An instrument head weighing 0.7 kg hangs beside a vertical 10 mm bar. This part joins the two.

- Datum: the bar's axis at x = 0, y = 0; its shoulder at z = 0, with the bar below.
- Above the shoulder the bar has an 8.03 mm spigot, 5.5 mm long, with an M3 thread in its end. A thumbscrew with 10 mm of thread is to reach that thread from above.
- The head's flat side is at y = -21: a 1 mm skin with clearance holes over a 4 mm wall. The wall is tapped M3 at x = ±4.2, z = 8.2.
- The head's weight acts 20 mm beyond that face.
- A sliding eye around the bar comes up as far as z = 0, where this part stops it.
- The outer side is handled, so no screw heads may stand out.
- 300 a year, wiped with alcohol.

A plain block milled from 6061 does this: 16 wide, 29 long and 12 high, with a flat underside that the eye can stop against.

The spigot presses into an 8 mm flat-bottomed seat, 5.7 deep, so the bar's shoulder seats before the spigot bottoms. A 3.4 mm hole goes on to the top. At 12 mm of height, a 10 mm thumbscrew overlaps the spigot by 3.5 mm.

Two 3.4 mm holes run the length of the block to the head. Their 6 mm counterbores are 4 deep and hide the heads. That leaves 25 mm of grip, so an M3 x 30 screw passes the skin and fills the 4 mm wall. The overhang is 6.9 N x 20 mm = 138 N·mm, which over the 8.2 mm from the lower edge pulls 17 N on the pair.

CAD program (build123d, mm):

```python
"""Mount block."""

import math
from typing import NamedTuple
from build123d import *

PITCH = {2: 0.4, 2.5: 0.45, 3: 0.5, 5: 0.8, 6: 1, 8: 1.25}
CLEAR = {2.5: 2.9, 3: 3.4}
POINT = 118
LEAD_IN = 0.3
NY = (0, -1, 0)
PZ = (0, 0, 1)
UP = (Align.CENTER, Align.CENTER, Align.MIN)


class Holes(NamedTuple):
    """A pattern of like holes: their mouths, the way in, size and depth."""
    at: list
    way: tuple
    d: float
    depth: float
    kind: str = "drill"  # drill, tap, ream or flat
    through: bool = True
    mouth: float = 0  # diameter of a 90 degree countersink or lead-in
    recess: tuple = ()  # counterbore: diameter, depth

    @property
    def core(self):
        """Diameter of the drill."""
        return {"tap": self.d - PITCH.get(self.d, 0), "ream": round((self.d - 0.2) * 20) / 20}.get(self.kind, self.d)

    @property
    def drilled(self):
        """Depth of the drill's full diameter."""
        return self.depth + (0 if self.through else {"tap": 2.5 * PITCH.get(self.d, 0), "ream": 0.8}.get(self.kind, 0))


SPIGOT_D = 8
SPIGOT_L = 5.5
HEAD_W = 40
MOUNT_Y = 41
MOUNT_W = 16
MOUNT_H = 12
MOUNT_L = MOUNT_Y - HEAD_W / 2 + MOUNT_W / 2
MOUNT_SCREW_X, MOUNT_SCREW_Z, MOUNT_RECESS = 4.2, 8.2, 4
MOUNT_HOLES = Holes([(s * MOUNT_SCREW_X, MOUNT_W / 2, MOUNT_SCREW_Z) for s in (-1, 1)], NY, CLEAR[3], MOUNT_L, recess=(6, MOUNT_RECESS))
STUB_HOLE = Holes([(0, 0, 0)], PZ, CLEAR[3], MOUNT_H)
SPIGOT_SEAT = Holes([(0, 0, 0)], PZ, SPIGOT_D, SPIGOT_L + 0.2, "flat", False, SPIGOT_D + 2 * LEAD_IN)


def bore(*patterns):
    """Cuts patterns of holes into the piece that is being built."""
    for h in patterns:
        with Locations(*[Plane(p, z_dir=h.way) for p in h.at]):
            Cylinder(h.d / 2, h.depth, align=UP, mode=Mode.SUBTRACT)
            if h.mouth:
                Cone(h.mouth / 2, h.d / 2 - 0.1, (h.mouth - h.d) / 2 + 0.1, align=UP, mode=Mode.SUBTRACT)
            if h.recess:
                Cylinder(h.recess[0] / 2, h.recess[1], align=UP, mode=Mode.SUBTRACT)
            if not h.through and h.kind != "flat":
                Cylinder(h.core / 2, h.drilled, align=UP, mode=Mode.SUBTRACT)
                with Locations((0, 0, h.drilled)):
                    Cone(h.core / 2, 0, h.core / 2 / math.tan(math.radians(POINT / 2)), align=UP, mode=Mode.SUBTRACT)


def mount_plan():
    with BuildSketch() as plan:
        with Locations((0, (MOUNT_W - MOUNT_L) / 2)):
            Rectangle(MOUNT_W, MOUNT_L)
    return plan.sketch


with BuildPart() as mount:
    extrude(mount_plan(), MOUNT_H)
    bore(SPIGOT_SEAT, MOUNT_HOLES, STUB_HOLE)

result = mount.part
```
